Ten hinge joints in a robot hand turn on this part. In each, a lug 8.2 mm wide sits in a fork that is 13 mm wide outside and has a gap of 8.4 mm. All are aluminium, bored to 3.00 mm.

- Worst load on one joint: 2,500 N across the part, standing still.
- The joint swings up to about 100°, unsealed, in dry rooms.
- A fitter puts it in from one side and must be able to take it out again with hand tools. It must not work loose.
- The next finger is 5.5 mm from the fork's side and has the same part, so little may stand out.
- 2,000 a year.

Wear and shear both call for hard steel, and open joints for a stainless one. I turn the pin from 420, harden it to at least 50 HRC and grind it to 2.97 mm, which leaves 0.03 mm of play in the bores.

The shank is 13 mm long, as wide as the fork. One end has a head of 5.2 mm, only 1 mm high and domed, with a 1.5 mm hexagon socket. The other has an M1.6 thread for a low screw with a locking patch. Together they stand out far less than the gap to the next finger.

The thread's hole passes the plane between fork and lug, so the section there is hollow: 6.9 - 2.0 = 4.9 mm². Half the load on it gives 1,250 / 4.9 = 255 MPa of shear, which the hardened steel bears.

Bending asks far more. Spread evenly over the whole lug, the load would give 1,600 MPa in the middle of the pin, but it would also bow the pin by 0.04 mm, more than the bore gives way, so the lug bears mostly near its two ends. Counted over 2.3 mm there, as wide as each cheek of the fork, the arm is 2.3 + 0.1 = 2.4 mm. Then 1,250 x 2.4 = 3,000 N mm on a section modulus of 2.57 mm³ gives 1,170 MPa. At 50 HRC the steel yields near 1,400 MPa, so the pin holds, but with only a fifth to spare: a softer one would stay bent.

CAD program (FreeCAD, mm):

```python
"""Pivot pin."""

import math
import FreeCAD as App
import Part
from FreeCAD import Vector

Z = Vector(0, 0, 1)
PITCH = {1.6: 0.35, 2: 0.4, 3: 0.5, 8: 0.5}
FINGER_W = 13
PIVOT_D, PIVOT_PLAY, PIVOT_HEAD, PIVOT_DOME, PIVOT_THREAD = 3, 0.03, 5.2, 0.8, 3.6


def hole(part, d, at, way, depth):
    return part.cut(Part.makeCylinder(d / 2, depth, at, way))


def tapped(part, d, at, way, depth):
    """A blind thread, drilled three pitches deeper."""
    part = hole(part, d, at, way, depth)
    return hole(part, d - PITCH[d], at, way, depth + 3 * PITCH[d])


def spin(profile):
    """Revolves (radius, z) corners about z."""
    points = [Vector(x, 0, z) for x, z in profile]
    face = Part.Face(Part.makePolygon(points + points[:1]))
    return face.revolve(Vector(0, 0, 0), Z, 360)


def hexagon(flats, z):
    radius = flats / math.sqrt(3)
    points = [Vector(radius * math.cos(math.radians(60 * k)), radius * math.sin(math.radians(60 * k)), z) for k in range(6)]
    return Part.Face(Part.makePolygon(points + points[:1]))


r, head = (PIVOT_D - PIVOT_PLAY) / 2, PIVOT_HEAD / 2
pin = spin([(0, -FINGER_W), (r - 0.1, -FINGER_W), (r, 0.3 - FINGER_W), (r, 0), (head, 0), (head, 1), (0, 1)])
rim = [e for e in pin.Edges if isinstance(e.Curve, Part.Circle) and e.CenterOfMass.z > 0.99]
pin = pin.makeFillet(PIVOT_DOME, rim)
pin = pin.cut(hexagon(1.5, 1).extrude(Z * -1.5))
pin = tapped(pin, 1.6, Vector(0, 0, -FINGER_W), Z, PIVOT_THREAD)

result = pin
Part.show(result)
```
